The open cab of a wooden display truck needs a side that joins chassis, bonnet, windscreen, roof and load body. Lengths run back from the bonnet's front, heights up from the chassis underside. The chassis edge is 10 mm high; the bonnet's flank lies above it, up to 40.5 mm high and 60 mm back. The windscreen, 6 mm thick, stands on the side from 60 to 66 mm, between 40.5 mm and the roof at 112 mm. The body's front has a groove 6.5 mm wide whose bottom is at 137 mm. A 16 mm square axle housing crosses at 25 mm, centred 6 mm below the chassis underside. Three 3 mm dowels for the fender pass through at (25, 32.5), (89, 4.5) and (121, 4.5). A hand may rest on the roof with 30 N. Indoors; 1,000 a year, two per truck.

One panel of 6 mm plywood, 137 x 112 mm, replaces a string of small joints. It fits the body's groove with room for a thick sheet, and the crossed plies keep the narrow door head from splitting.

The door opening is about 51 mm long and 60 mm high, with 10 mm radii at the back. It leaves a 20 mm post and a head 11 mm deep. If the windscreen carried nothing and the hand lay over this side, 30 x 51 = 1,530 Nmm at the head's root would be about 13 MPa, which plywood on edge bears.

The head stops 0.1 mm behind the windscreen, while the ledge below runs on open, so nothing pinches the screen's foot. A round notch of 12.5 mm radius clears the housing's corners by 1.2 mm. The outline, notch and 3.1 mm dowel holes are routed in one set-up.

CAD program (CadQuery, mm):

```python
"""Cab side. Runs from the bonnet's nose into the body's front end. The origin is 11 mm ahead of the bonnet's front and 31 mm below the chassis underside."""

import cadquery as cq

THIN = 3
BOARD = 6
HOUSED = 2  # depth of the grooves and rebates in plywood
GLUE = 0.1
WHEEL_D = 50
HOUSING_ROOM = 25
AXLE_Z, FRONT_AXLE_Y = WHEEL_D / 2, 36
DECK_Z = 41
CHASSIS_T = 10
CHASSIS_Z = DECK_Z - CHASSIS_T
BUMPER_T = 8
BONNET_H = 40
SHOULDER_H = 9.5
BONNET_Y = BUMPER_T + THIN
EAVES_Z = 143
LEDGE_Z = DECK_Z + BONNET_H - SHOULDER_H
SCREEN_Y = 71
DOOR_HEAD_Z, DOOR_Y, DOOR_R = 132, 128, 10  # side opening, down to the ledge
BODY_Y = 142
END_SETBACK = 4  # the ends stand this far inside the sides
END_Y = BODY_Y + END_SETBACK
FENDER_T = 7
FENDER_R = 42
STEP_T = 9
SIDE_DOWEL_D = 3
STEP_DOWEL_Y = (100, 132)
STEP_DOWELS = [(y, CHASSIS_Z + STEP_T / 2) for y in STEP_DOWEL_Y]
CROWN_DOWEL = (FRONT_AXLE_Y, AXLE_Z + FENDER_R - FENDER_T / 2)
SIDE_DOWELS = [*STEP_DOWELS, CROWN_DOWEL]

head, back = SCREEN_Y + BOARD + GLUE, END_Y + HOUSED
inner_face = cq.Workplane("XY", origin=(0, 0, -BOARD / 2))
side = (
    inner_face
    .moveTo(BONNET_Y, CHASSIS_Z)
    .lineTo(back, CHASSIS_Z)
    .lineTo(back, EAVES_Z)
    .lineTo(head, EAVES_Z)
    .lineTo(head, DOOR_HEAD_Z)
    .lineTo(DOOR_Y - DOOR_R, DOOR_HEAD_Z)
    .tangentArcPoint((DOOR_Y, DOOR_HEAD_Z - DOOR_R), relative=False)
    .lineTo(DOOR_Y, LEDGE_Z + DOOR_R)
    .tangentArcPoint((DOOR_Y - DOOR_R, LEDGE_Z), relative=False)
    .lineTo(BONNET_Y, LEDGE_Z)
    .close()
    .extrude(BOARD)
)
housing = (
    cq.Workplane("XY", origin=(0, 0, -BOARD / 2))
    .moveTo(FRONT_AXLE_Y, AXLE_Z)
    .circle(HOUSING_ROOM / 2)
    .extrude(BOARD)
)
dowels = (
    cq.Workplane("XY", origin=(0, 0, -BOARD / 2))
    .pushPoints(SIDE_DOWELS)
    .circle((SIDE_DOWEL_D + GLUE) / 2)
    .extrude(BOARD)
)

result = side.cut(housing).cut(dowels)
```
